- Joins a 4 kg touch screen to two M6 friction pivots, on which it tilts 20 degrees, its top toward the head.
- Datum: the pivot axis, with the screen parallel to the head's sloping face.
- Screen: back 11 mm in front of the axis, VESA 100 threads (M4) centred 32 mm below it. Its air slots begin 90 mm to each side.
- Fixed yoke: outer faces 136 mm apart, with a friction washer on each, 14 mm across and 2 mm thick. Disc springs press on the washers through this part with 2.4 kN a side.
- The yoke's front edges are the tilt stops. They meet this part 9 mm in front of the axis: 74 to 90 mm below it at rest, 23 mm above it at full tilt.
- The sloping face lies 11 mm behind the axis and ends 15 mm above it.
- Load: a 30 N press and the screen's weight, together 6.3 N m about the axis.
- 200 a year.

A U of 2 mm galvanised sheet does it with two bends: the back screws to the screen and the legs are the pivot ears.

- The ears stand 140 mm apart inside, which is the yoke's 136 mm plus two friction washers. The 2.4 kN passes straight through ear, washer and yoke, so it does not bend the ears.
- Each ear runs 8 mm past the axis. That seats the whole 14 mm washer and is 3 mm off the slope at rest.
- The ears' upper rear corners are cut away. At full tilt, a point 15 mm up an uncut edge would lie 8 cos 20 + 15 sin 20 = 12.6 mm behind the axis, but the slope is at 11 mm.
- The back is 116 mm high: 8 mm beyond each row of VESA holes, and enough to meet both tilt stops.
- The pivot holes are drilled in line after bending. The rubbing faces are masked from the powder coat, as paint would wear and change the friction.

The model, in CadQuery:

```python
"""Screen bracket. Origin: on the pivot."""

import cadquery as cq

PLATE = 2  # the gauge; bent with an inside radius of its thickness
CLEAR = {3: 3.4, 4: 4.5, 5: 5.5, 6: 6.6, 8: 9}  # ISO 273 medium
SCREEN_GAP, SCREEN_DROP = 22, 19  # off the slope, and below the slope's foot
SHELL_Z = 137
VESA, BRACKET_H = 100, 116  # VESA 100
YOKE_W = 136
PIVOT_UP = 150
PIVOT_HOLE = 6.2
PIVOT_EAR = 8
FRICTION_T = 2
PIVOT_OFF = SCREEN_GAP / 2
VESA_Z = SHELL_Z - SCREEN_DROP - PIVOT_UP


low, high = VESA_Z - BRACKET_H / 2, VESA_Z + BRACKET_H / 2
width, depth = YOKE_W + 2 * (FRICTION_T + PLATE), PIVOT_OFF + PIVOT_EAR

inside = (
    cq.Workplane("XY", origin=(0, PLATE - PIVOT_OFF, low))
    .box(width - 2 * PLATE, depth, BRACKET_H, centered=(True, False, False))
    .edges("|Z and <Y")
    .fillet(PLATE)
)
ears = (
    cq.Workplane("YZ")
    .polyline([(PIVOT_EAR, 4), (PIVOT_EAR, high), (1, high)])
    .close()
    .extrude(YOKE_W, both=True)
)
pivot = cq.Workplane("YZ").circle(PIVOT_HOLE / 2).extrude(YOKE_W, both=True)
screws = (
    cq.Workplane("XZ", origin=(0, 0, VESA_Z))
    .rarray(VESA, VESA, 2, 2)
    .circle(CLEAR[4] / 2)
    .extrude(2 * PIVOT_OFF)
)

bracket = (
    cq.Workplane("XY", origin=(0, -PIVOT_OFF, low))
    .box(width, depth, BRACKET_H, centered=(True, False, False))
    .edges("|Z and <Y")
    .fillet(2 * PLATE)
    .cut(inside)
    .cut(ears)
    .cut(pivot)
    .cut(screws)
)

result = bracket
```
